Nearly all the electrics of a driverless pallet truck are to be built up on one plate at the bench, then lowered into the housing and screwed to a bulkhead. There are twelve cased units of up to 136 × 96 mm, each with two M4 fixing points, and a 140 × 96 mm controller board on six M3 standoffs; together they weigh about 4.5 kg. The bulkhead has M5 threads 272 mm either side of the centre line, 476, 590 and 706 mm above the floor, and a large opening between them, through which cables come from behind. The opening reaches 216 mm either side of the centre line; beyond it, the bulkhead has an 8 mm hole behind each M4 fixing point, which clears the screw's tip. The side walls are 295 mm from the centre line. At the top the housing's shoulders slope in at 45°, so that distance from the centre plus height may not exceed 1,002 mm. The hall is dry, and 200 plates are needed a year.

The plate takes up nearly the whole width between the side walls, 562 × 294 mm, to hold everything in two rows with a cable lane between. Square upper corners would reach a sum of 1,027 mm and hit the shoulders. A 30 mm chamfer brings that to 997 mm.

Three slots, 100 × 34 mm, lie in the cable lane 612 mm above the floor. Cables from behind pass through them and turn straight to the terminals, which face the lane from above and below. Left as the laser cuts them, the slots' sharp edges could wear through a cable's jacket as the truck shakes. Both edges of each slot are therefore rounded to a radius of 1 mm before the plate is zinc plated.

The thickness is 4 mm, so each unit's M4 screws have nearly six turns of thread in the plate itself. No nuts are needed behind it, where nobody could reach them once it is fitted. Six more holes take the board's pressed standoffs.

S235 is laser cut, so the many holes cost little, then tapped and zinc plated. Unlike paint, zinc doesn't clog the many small threads.

The part in build123d (millimetres):

```python
"""Electrics plate."""

import math
from build123d import *

SIDES = (-1, 1)
CLEAR = {3: 3.4, 4: 4.5, 5: 5.5, 6: 6.6, 8: 9, 10: 11}
STANDOFF_HOLES = {3: 4.2, 5: 7.1}


def pairs(*points):
    """Each point and its twin across the centre line."""
    return [(s * p[0], *p[1:]) for p in points for s in SIDES]


def symmetric(*right):
    """A whole outline from its right half."""
    return [*right, *((-p[0], *p[1:]) for p in reversed(right))]


def outline(*corners):
    """A face from corners (x, y), (x, y, radius) or (x, y, -chamfer)."""
    points, cuts = [Vector(c[0], c[1]) for c in corners], []
    for k, p in enumerate(points):
        size = corners[k][2] if len(corners[k]) > 2 else 0
        a, b = (points[k - 1] - p).normalized(), (points[(k + 1) % len(points)] - p).normalized()
        half = math.radians(a.get_angle(b)) / 2
        leg = size / math.tan(half) if size > 0 else -size
        crown = p + (a + b).normalized() * (size / math.sin(half) - size) if size > 0 else None
        cuts.append((p + a * leg, crown, p + b * leg))
    edges = []
    for (start, crown, end), following in zip(cuts, cuts[1:] + cuts[:1]):
        if crown is not None:
            edges.append(Edge.make_three_point_arc(start, crown, end))
        elif (end - start).length > 1e-6:
            edges.append(Edge.make_line(start, end))
        if (following[0] - end).length > 1e-6:
            edges.append(Edge.make_line(end, following[0]))
    return Face(Wire(edges))


def holes(points, d, mode=Mode.SUBTRACT):
    """Circles in the open sketch."""
    with Locations(*points):
        Circle(d / 2, mode=mode)


PANEL_T = 4
PANEL_HALF = 281
PANEL_Z = (452, 746)
PANEL_SCREWS = pairs((272, 476), (272, 590), (272, 706))
DUCT_Z, DUCT_X = 612, (-140, 0, 140)
DUCT_EDGE_R = 1  # spares the jackets of the cables that pass through
DEVICES = {  # middle on the plate; width, height and depth; the rows of terminals, one for each cable, that face the duct
    "Computer": ((-180, 690), (136, 84, 48), ["scanner lidar display speaker camera service safety supply bus"]),
    "Converter": ((96, 690), (56, 70, 50), ["board computer", "input safety"]),
    "Safety controller": ((175, 690), (90, 70, 70), ["supply board computer contactor precharge drives speed", "deck left_tip right_tip edge scanner lift angle"]),
    "Deck connector": ((244, 690), (36, 70, 50), ["board safety service", "battery converter"]),
    "Traction drive": ((-211, 530), (90, 96, 52), ["motor encoder bus plus minus", "safety"]),
    "Steering drive": ((-122, 530), (76, 96, 52), ["traction safety left_pack right_pack board", "motor encoder supply"]),
    "Charging diode": ((-64, 530), (28, 84, 30), ["in out"]),
    "Battery fuses": ((0, 530), (84, 96, 56), ["logic main charge", "charge_minus precharge main_minus"]),
    "Main contactor": ((78, 530), (56, 76, 56), ["in coil out", "precharge"]),
    "Precharge relay": ((124, 530), (24, 76, 56), ["in out", "coil"]),
    "Branch fuses": ((176, 530), (68, 84, 56), ["in traction steering", "pump minus traction_minus"]),
    "Pump contactor": ((238, 530), (44, 76, 56), ["in coil out"]),
}
EAR = 7
BOARD_AT = (-14, 690)
BOARD_SIZE = (140, 96)
BOARD_HOLES = [(k * (BOARD_SIZE[0] / 2 - 5), s * (BOARD_SIZE[1] / 2 - 5)) for k in (-1, 0, 1) for s in SIDES]


def ear_holes(name):
    """The two screws of a device, on the plate."""
    (x, z), (w, h, _), _ = DEVICES[name]
    return [(x + s * (w / 2 + EAR), z) if w > 100 else (x, z + s * (h / 2 + EAR)) for s in SIDES]


with BuildPart() as plate:
    with BuildSketch(Plane.XZ):
        add(outline(*symmetric((PANEL_HALF, PANEL_Z[0], 6), (PANEL_HALF, PANEL_Z[1], -30))))
        holes(PANEL_SCREWS, CLEAR[5])
        holes([p for name in DEVICES for p in ear_holes(name)], 4)
        holes([(BOARD_AT[0] + x, BOARD_AT[1] + z) for x, z in BOARD_HOLES], STANDOFF_HOLES[3])
        with Locations(*((x, DUCT_Z) for x in DUCT_X)):
            SlotOverall(100, 34, mode=Mode.SUBTRACT)
    extrude(amount=PANEL_T)
    # the slots' edges on both faces, without the short ones through the thickness
    fillet([e for e in plate.edges() if e.length > 2 * PANEL_T and abs(e.center().Z - DUCT_Z) < 18], DUCT_EDGE_R)

result = plate.part
```
